Both ends of a battery bay need the same contact, so we use 400,000 a year. The bay takes one 18650 cell, flat or button top, which the buyer changes now and then.

Heights are from the underside of the bay's plastic roof. The cell's axis is 9.8 mm below it, and the bay is open at the bottom, 19.6 mm down. At each end an upright groove, 1.4 mm deep and 22.3 mm wide, narrowing to 22 mm at the roof, holds the contact against a solid wall. The roof is 1.6 mm thick and has a slot 4 x 1.4 mm above the groove. A wire is soldered on top of the roof.

At one end the contact touches the cell directly; a flat top lies slightly inside its sleeve. At the other, a coil spring with a 5.6 mm bore is soldered on and must be centred. The spring presses with 7 to 14 N. Current is 0.8 A, 2.6 A at worst.

One stamping can serve both ends if its raised spot does two jobs. A pip 1 mm high, 3 mm across at its top and 5 mm at its foot, sits on the cell's axis. At one end it reaches a flat terminal inside the sleeve; at the other it centres the spring's bore.

The plate is 22 x 17 mm in 0.4 mm brass, which conducts and solders well. The wall behind takes the spring's force, so the plate needs no stiffness of its own. It is nickel plated against tarnish.

A tab 3.5 mm wide goes up through the roof's slot and is folded over it after fitting. That holds the contact without a further part and puts the solder point where the wire is. The 1.5 mm eye for the wire leaves 2.0 x 0.4 = 0.8 mm² of brass, 3.3 A/mm² at the worst current.

The part in build123d (millimetres):

```python
"""Cell contact. Its tab goes through the roof of the bay and is folded over it."""

import math
from build123d import *

THIN = 1.6
RIB_DRAFT = 0.5
CELL_Z = 19.8
BAY_TOP = 29.6
CONTACT, CONTACT_T, CONTACT_TAB, CONTACT_EYE, CONTACT_FOLD = (22, 17), 0.4, (3.5, 7), 1.5, 0.5
PIP_D, PIP_H, PIP_AT = 3, 1, (0, CELL_Z - BAY_TOP)  # on the contact


def oblong(width, depth, radius=0, at=(0, 0)):
    with BuildSketch() as sketch:
        with Locations(at):
            RectangleRounded(width, depth, radius) if radius else Rectangle(width, depth)
    return sketch.sketch


def between(x0, x1, y0, y1, radius=0):
    return oblong(x1 - x0, y1 - y0, radius, ((x0 + x1) / 2, (y0 + y1) / 2))


def disc(d, at=(0, 0)):
    with BuildSketch() as sketch:
        with Locations(at):
            Circle(d / 2)
    return sketch.sketch


def outline(points, plane=Plane.XY):
    """A polygon; a third number rounds that corner."""
    corners = [p[:2] for p in points]
    clockwise = sum(a[0] * b[1] - a[1] * b[0] for a, b in zip(corners, corners[1:] + corners[:1])) < 0
    with BuildSketch(plane) as sketch:
        Polygon(*(corners[::-1] if clockwise else corners), align=None)
        for x, y, radius in (p for p in points if len(p) == 3):
            fillet(sketch.vertices().sort_by_distance((x, y))[0], radius)
    return sketch.sketch


def drawn(sketch, z0, z1, draft=0, mode=Mode.ADD):
    """Extrudes a sketch up or down from z0 to z1; it narrows on the way by its draft."""
    solid = extrude(sketch, abs(z1 - z0), dir=(0, 0, 1), taper=draft, mode=Mode.PRIVATE)
    add(Pos(0, 0, z0) * (solid if z1 > z0 else solid.mirror(Plane.XY)), mode=mode)


def turned(points, mode=Mode.ADD):
    """Revolves an outline of (radius, height) about z."""
    add(revolve(outline(points, Plane.XZ), Axis.Z, mode=Mode.PRIVATE), mode=mode)


def post(d, z0, z1, draft=RIB_DRAFT, mode=Mode.ADD):
    """A round boss or core, d across at z0, that narrows toward z1."""
    turned([(0, z0), (d / 2, z0), (d / 2 - abs(z1 - z0) * math.tan(math.radians(draft)), z1), (0, z1)], mode)


def contact_outline():
    """A plate with a solder tab on its upper edge; the middle of that edge is the origin."""
    (w, h), (tab, reach) = CONTACT, CONTACT_TAB
    half = [(w / 2, -h, 1), (w / 2, 0, 1), (tab / 2, 0, 0.4), (tab / 2, reach, 1)]
    return half + [(-x, y, r) for x, y, r in reversed(half)]


def contact_plan():
    return outline(contact_outline()) - disc(CONTACT_EYE, (0, CONTACT_TAB[1] - 2))


def pip():
    """The emboss that reaches a flat-topped cell's terminal inside its sleeve; on the other contact it centres the spring."""
    with Locations(PIP_AT):
        for z, mode in ((CONTACT_T, Mode.ADD), (0, Mode.SUBTRACT)):
            post(PIP_D + 2 * PIP_H, z, z + PIP_H, 45, mode)


start, middle = THIN - CONTACT_FOLD, CONTACT_FOLD + CONTACT_T / 2
rest = start + math.pi / 2 * middle
with BuildPart() as contact:
    drawn(outline(contact_outline()) & between(-CONTACT[0], CONTACT[0], -CONTACT[1], start), 0, CONTACT_T)
    revolve(contact.faces().sort_by(Axis.Y)[-1], Axis((0, start, CONTACT_T + CONTACT_FOLD), (1, 0, 0)), 90)
    tip = contact_plan() & between(-CONTACT[0], CONTACT[0], rest, CONTACT[1])
    extrude(Pos(0, THIN, CONTACT_T + CONTACT_FOLD - rest) * Rot(90, 0, 0) * tip, CONTACT_T, dir=(0, 1, 0))
    pip()

result = contact.part
```
